- Steadies the free end of a thin tube that runs through a robot joint and carries an encoder ring.
- Tube: 7.5 mm, aluminium, turning at up to 54 rpm. No grease is allowed here.
- Seat: a 9.8 mm hole in the aluminium cover, 2 mm deep, ending at a shoulder with an 8.2 mm opening.
- A circuit board with an 8.6 mm hole lies 4.1 mm in front of that shoulder.
- The cover, with the bush in it, is pushed over the tube from behind, and comes off for repairs.
- Load: only the tube's sway; the output bearing carries the link.
- 1,500 a year.

Dry running at 0.02 m/s under almost no load suits acetal, turned from rod.

The outside is 9.88 mm, a press of 0.08 mm in the cover. Pressing closes the bore a little, so it is turned to 7.68 mm, and about half of the 0.18 mm play is left on the tube.

The seat is only 2 mm deep, but the bush is 3.8 mm long, which gives the tube a longer guide. Its front end then stands 0.3 mm from the board. The board's hole is smaller than the bush, so the bush can't creep out even if the press relaxes.

A 0.3 mm chamfer at the front of the bore finds the tube when the cover goes on. Another on the rear outer edge starts the bush in its seat.

CAD program (FreeCAD, mm):

```python
"""Tail bush. z runs from its front end, next to the board, to its rear end, which meets the seat's shoulder at z = 3.8."""

import FreeCAD as App
import Part
from FreeCAD import Vector

PRESS = 0.08  # on the plastic bush
LEAD = 0.3  # lead-in of a seat
TAIL_D = 7.5
BUSH_D = 9.8
BUSH_L = 3.8
BUSH_PLAY = 0.18


def rim(shape, radius, z):
    """The circular edges of this radius at height z."""
    return [
        e
        for e in shape.Edges
        if isinstance(e.Curve, Part.Circle)
        and abs(e.Curve.Radius - radius) < 1e-4
        and abs(e.Curve.Center.z - z) < 1e-4
    ]


outside = (BUSH_D + PRESS) / 2
inside = (TAIL_D + BUSH_PLAY) / 2

# the drive board shuts it in
bush = Part.makeCylinder(outside, BUSH_L).cut(Part.makeCylinder(inside, BUSH_L))
bush = bush.makeChamfer(LEAD, rim(bush, outside, BUSH_L) + rim(bush, inside, 0))

result = bush
Part.show(result)
```
